This part joins the reaching arm of a vial handler to its vertical spindle, and also carries the reach motor and the hub's cap. From the spindle's shoulder and axis, with x along the arm, the 13 mm spindle end rises 9 mm and has a flat and a wire bore; four rod bushes, 8 mm across and long, lie 25.5 mm up at y = ±8 mm, centred on x = -6 and 46 mm; the NEMA 14 motor hangs with its face 11 mm up at x = 27 mm; the wires from the bore come up through a grommet for an 8 mm hole on the axis, and the motor's go back down through one for a 5 mm hole at x = 2, y = 12.5 mm; the cap rests 15.5 mm up on M3 screws at x = -17 and 54 mm, a circuit board 32.5 mm up on M2 screws at x = -7 and 46 mm, and a fixed lug from radius 52.5 mm outward, between -1.5 and 2.5 mm, must end the turn. Expect 10 N pressed down 211.5 mm out, 0.45 N·m from the turn drive, and 3,000 parts a year.

The rods only slide freely if their bushes line up. I cast it in A380, since 3,000 a year pays for the die, and cut the seats, bores and threads in one jig.

A 4.5 mm deck carries two uprights 5 mm thick at the root. Each pair of bush bores is cut on one line through both uprights. With the arm out, 10 N at the nose puts 10 × 217.5 / 52 = 42 N on the front upright, shared by two bushes.

Below the deck, a boss is pressed on the spindle down to its shoulder. Its wall is only about 2 mm, so a block on one side gives the M3 set screw more than 4 mm of thread against the flat. The motor's pilot sits in a 22.05 mm bored hole, which fixes the pinion's place.

The stop post hangs from the front end and takes 0.45 N·m / 55 mm = 8 N.

The model, in CadQuery:

```python
"""Rotor. z = 0 is the deck's top, 15.5 mm above the spindle's shoulder."""

import math
import cadquery as cq

FLOOR_Z = 42
DECK_Z = 90
ARM_Z = 94
HUB_R, HUB_H = 62.5, 35
LUG_H = 4
POST_X = (50.5, 57.2)
POST_Y = 3
CAP_SCREWS = [(-17, 0), (54, 0)]
NEMA14 = (35.2, 20, 26)
SPINDLE_Z = 21
SPINDLE_L = 62.5
BORE_D = 8
ROTOR_SEAT = 13
ROTOR_FROM = 53.5
CAST_DRAFT = 1.5
DECK_T = 4.5
PINION_X = 27
ROD_Y = 8
ROD_Z = 6
BUSH_D = 8
SUPPORTS_X, SUPPORT_TOP, WIRE_HOLE = (-7, 46), 13, (2, 12.5)
PILOT_D = 22
PILOT_PLAY = 0.05


def tan(degrees):
    return math.tan(math.radians(degrees))


def peg(d, height, draft=1):
    """A round post on z = 0 that narrows toward its free end; a negative height hangs down."""
    return cq.Workplane(obj=cq.Solid.makeCone(
        d / 2, d / 2 - abs(height) * tan(draft), abs(height), cq.Vector(0, 0, 0), cq.Vector(0, 0, height)
    ))


def block(x0, x1, half_y, z, height, draft=1):
    """A drafted block on the x axis, rooted at z; a negative height hangs down."""
    plane = cq.Plane(origin=((x0 + x1) / 2, 0, z), xDir=(1, 0, 0), normal=(0, 0, height))
    return cq.Workplane(plane).rect(x1 - x0, 2 * half_y).extrude(abs(height), taper=draft)


def revolved(*points):
    """A round body about z from its (radius, height) outline."""
    return cq.Workplane("XZ").polyline(points).close().revolve(360, (0, 0, 0), (0, 1, 0))


ROTOR_ROD_Z, ROTOR_TOP, ROTOR_FOOT = (z - DECK_Z for z in (ARM_Z + ROD_Z, ARM_Z + SUPPORT_TOP, SPINDLE_Z + ROTOR_FROM))
SEAT_DEPTH, KEY_X, KEY_Z = SPINDLE_L - ROTOR_FROM + 1.5, -11.5, ROTOR_FOOT + 4.5


def rotor_casting():
    rear, front, half = CAP_SCREWS[0][0] - 4.5, CAP_SCREWS[1][0] + 4, NEMA14[0] / 2
    side = [(rear, 6), (SUPPORTS_X[0] - 4, half), (SUPPORTS_X[1] + 4, half), (front, 5)]
    points = side + [(x, -y) for x, y in reversed(side)]
    outline = cq.Wire.makePolygon([cq.Vector(x, y, 0) for x, y in points], close=True)
    outline = outline.fillet2D(3, outline.Vertices())
    body = (
        cq.Workplane(cq.Plane(origin=(0, 0, 0), xDir=(1, 0, 0), normal=(0, 0, -1)))
        .add(outline)
        .toPending()
        .extrude(DECK_T, taper=CAST_DRAFT)
    )
    for x in SUPPORTS_X:
        body = body.union(block(x - 2.5, x + 2.5, ROD_Y + 6, 0, ROTOR_TOP, CAST_DRAFT))
    body = body.union(peg(17.6, ROTOR_FOOT + DECK_T, CAST_DRAFT).translate((0, 0, -DECK_T)))
    body = body.union(block(KEY_X, -6, 3.2, -DECK_T, ROTOR_FOOT + DECK_T, CAST_DRAFT))
    roots = [e for face in body.faces("|Z").vals() for wire in face.innerWires() for e in wire.Edges()]
    body = body.newObject(roots).fillet(0.55)
    return (
        body.union(block(*POST_X, POST_Y, -DECK_T, FLOOR_Z + HUB_H - LUG_H - DECK_Z + DECK_T, CAST_DRAFT))
        .cut(peg(BORE_D + 0.8, -ROTOR_FOOT, CAST_DRAFT).translate((0, 0, ROTOR_FOOT)))
        .cut(peg(ROTOR_SEAT - 1, SEAT_DEPTH, 2).translate((0, 0, ROTOR_FOOT)))
        .cut(peg(PILOT_D - 0.5, DECK_T, 2).translate((PINION_X, 0, -DECK_T)))
        .cut(peg(5.4, DECK_T, 3).translate((*WIRE_HOLE, -DECK_T)))
    )


def drilled(d, depth):
    """A blind hole down from z = 0, with the drill's point."""
    return revolved((0, 0), (0, -depth - 0.3 * d), (d / 2, -depth), (d / 2, 0))


rod_bores = (
    cq.Workplane("YZ")
    .pushPoints([(-ROD_Y, ROTOR_ROD_Z), (ROD_Y, ROTOR_ROD_Z)])
    .circle(BUSH_D / 2)
    .extrude(HUB_R, both=True)
)
result = (
    rotor_casting()
    .cut(drilled(ROTOR_SEAT, SEAT_DEPTH).rotate((0, 0, 0), (1, 0, 0), 180).translate((0, 0, ROTOR_FOOT)))
    .cut(rod_bores)
    .copyWorkplane(cq.Workplane("XY", origin=(PINION_X, 0, 0)))
    .hole(PILOT_D + PILOT_PLAY, DECK_T)
    .copyWorkplane(cq.Workplane("XY", origin=(PINION_X, 0, 0)))
    .rarray(NEMA14[2], NEMA14[2], 2, 2)
    .hole(2 * 1.7, DECK_T)
    .copyWorkplane(cq.Workplane("XY"))
    .pushPoints(CAP_SCREWS)
    .hole(2 * 1.5, DECK_T + 1)
)
for x, y in CAP_SCREWS:
    result = result.cut(drilled(2.5, DECK_T + 3).translate((x, y, 0)))
result = (
    result.cut(cq.Workplane("YZ").center(0, KEY_Z).circle(1.5).extrude(KEY_X))
    .copyWorkplane(cq.Workplane("XY", origin=(0, 0, ROTOR_TOP)))
    .pushPoints([(x, 0) for x in SUPPORTS_X])
    .hole(2 * 1, 5)
)
for x in SUPPORTS_X:
    result = result.cut(drilled(1.6, 6.5).translate((x, 0, ROTOR_TOP)))
```
